A generator's control cabinet stands on legs astride the alternator's rear end. At three places its feet need support from the frame's side rails. One design should serve all three.

Measure from the rail's upright inner face, and from the level of the feet. The near foot covers 9 to 55 mm from the rail, with its M8 bolt at 27 mm. The far foot covers 79 to 125 mm, with bolts at 97 mm; it rests on two supports 70 mm apart between centres. The rail reaches from 55 mm below the feet to 98 mm above. The tank's lid is 65 mm below them, so no spanner gets underneath.

The shaft's axis runs 210 mm above the feet, 405 mm from the rail. Keep 231 mm clear round it, because the end shield is drawn out there.

Cabinet and stand weigh about 55 kg (estimate). Allow half on one support, doubled for lifting: 540 N. We need 3,600 a year.

A beam from rail to rail would pass 210 mm under the shaft, inside the 231 mm that must stay clear. So each support is a short arm welded to one rail.

It is a channel, laser-cut and folded from 5 mm S235, open downward and painted with the frame. At 135 mm long it carries the far foot, which ends at 125 mm. Its 60 mm width leaves 10 mm between the two brackets that stand 70 mm apart.

The far leg presses down at the inner end of its foot, 125 mm from the rail. So the worst moment is 540 N × 125 mm = 68 N·m at the rail. A flat 60 × 5 mm strip would see 67,500 / 250 = 270 MPa, past the yield of 235 MPa. With 45 mm legs the section modulus is about 4,700 mm³ and the stress 14 MPa. The legs still clear the lid by 20 mm.

Two M8 holes, 27 and 97 mm from the rail, suit either foot. They are tapped, since nobody can hold a nut below.

The model, in FreeCAD:

```python
"""Stand bracket. The origin is the middle of its top, on which the feet rest; the rail's inner face is at y = 67.5."""

import FreeCAD as App
import Part
from FreeCAD import Vector

NEAR, FAR = -1, 1
SIDES = (NEAR, FAR)
PLATE = 5  # tank sides, lid and frame
WEB_IN = 405  # centre line to the inside of tank sides and rails
BEARER_H = 45
STAND_BEARER_W = 60
STAND_Y = {NEAR: 350, FAR: 280}
STAND_BOLT_OUT = 28
STAND_BRACKET_L = 135


def rounded_box(width, length, height, top, radius):
    """A box centred on the z axis, its two long top edges rounded."""
    box = Part.makeBox(width, length, height, Vector(-width / 2, -length / 2, top - height))
    edges = [e for e in box.Edges if abs(e.CenterOfMass.z - top) < 1e-6 and abs(e.CenterOfMass.x) > 1e-6]
    return box.makeFillet(radius, edges)


def channel(width, length, depth, t):
    """Sheet with its outer face on z = 0 and flanges toward -z, bent to an inner radius of one thickness."""
    outside = rounded_box(width, length, depth, 0, 2 * t)
    inside = rounded_box(width - 2 * t, length + 2 * t, depth, -t, t)
    return outside.cut(inside)


part = channel(STAND_BEARER_W, STAND_BRACKET_L, BEARER_H, PLATE)
for s in SIDES:
    y = STAND_Y[s] + STAND_BOLT_OUT - (WEB_IN - STAND_BRACKET_L / 2)
    part = part.cut(Part.makeCylinder(8 / 2, 3 * PLATE, Vector(0, y, -2 * PLATE)))

result = part
Part.show(result)
```
